- Carries one row of eight magnets on a servo motor's shaft and closes their magnetic circuit. Two rows a motor, 24,000 cores a year.
- Datum: the shaft's axis and the core's middle. Each row is 19 mm long.
- Shaft: 22.03 mm seat, with one 6 mm wide key that reaches into both rows, its top 13.5 mm from the axis.
- Magnets: 15 mm wide, 18.9 mm long, flat backs 20.5 mm from the axis, bonded on. They need side location while the glue cures.
- A band round the magnets passes 23.3 mm from the axis between them.
- The two rows must stand 7.5° apart.
- The finished rotor is balanced at its two outer ends by adding up to tens of g mm.
- Peak torque 3.6 N m a row, 5000 rpm.

The field in the core hardly changes as it turns with the magnets, so it needn't be laminated. Pressed and sintered low-carbon steel gives the whole profile in one stroke, and only the 22 mm bore is ground for its press fit.

The flats stand 3.75° off the keyway. Turned end for end, the same core stands 3.75° the other way, which makes the 7.5° between rows from one tool.

Ribs about 0.9 mm high beside each flat place the magnets with 0.1 mm of play. They reach 22.7 mm from the axis, 0.6 mm short of the band.

The keyway is 6.1 mm wide with corners of 0.6 mm radius, since a press fit could crack sintered steel from a sharp one. A tapered groove, 2 mm deep at 17.3 mm radius in one end, takes balancing putty; the upper punch forms it.

The model, in CadQuery:

```python
"""Rotor core. The poles stand half the skew off the keyway, so a core turned end for end gives the second row."""

import math

import cadquery as cq

SHEETS = 76
SHEET_T = 0.5
STACK = SHEETS * SHEET_T
POLES, SKEW = 8, 7.5
CORE_FLATS, CORE_D, CORE_RIB_R, CORE_BORE, ROW = 41, 45.4, 0.3, 22, STACK / 2
MAGNET_WIDE = 15
MAGNET_THICK = 3.6
MAGNET_PLAY = 0.1
CORE_KEY = (32, 6)
CORE_KEY_TOP = 2.8
CORE_KEY_PLAY = 0.1
CORE_KEYWAY_R = 0.6  # round corners, so that the press fit doesn't crack the sintered core; they clear the key's chamfers
PUTTY_AT = 17.3
PUTTY_GROOVE = (3.2, 2.7, 2)
PUTTY_PROUD = 1


def revolved(profile):
    """A body of revolution about z, from points (radius, z)."""
    return cq.Workplane("XZ").polyline(profile).close().revolve(360, (0, 0), (0, 1))


def putty_section(proud):
    """Points (radius, z) of the balancing groove in a core's outer end, and of what stands out of it."""
    mouth, floor, deep = PUTTY_GROOVE
    side = [(floor / 2, -deep), (mouth / 2, 0), (floor / 2, proud)]
    return [(PUTTY_AT + way * half, ROW / 2 + z) for way in (1, -1) for half, z in side[::way]]


def core_keyway():
    height = CORE_BORE / 2 + CORE_KEY_TOP
    return (
        cq.Workplane("XY")
        .center(0, height / 2)
        .rect(CORE_KEY[1] + CORE_KEY_PLAY, height)
        .extrude(ROW / 2, both=True)
        .edges("|Z")
        .fillet(CORE_KEYWAY_R)
    )


core = (
    cq.Workplane("XY")
    .transformed(rotate=(0, 0, SKEW / 2))
    .polygon(POLES, CORE_D / math.cos(math.pi / POLES))
    .extrude(ROW / 2, both=True)
    .polarArray(CORE_FLATS / 2 + MAGNET_THICK, 0, 360, POLES)
    .rect(2 * MAGNET_THICK, MAGNET_WIDE + MAGNET_PLAY)
    .cutThruAll()
    .edges("|Z")
    .fillet(CORE_RIB_R)
    .cut(cq.Workplane("XY").circle(CORE_BORE / 2).extrude(ROW / 2, both=True))
    .cut(core_keyway())
    .cut(revolved(putty_section(PUTTY_PROUD)))
)

result = core
```
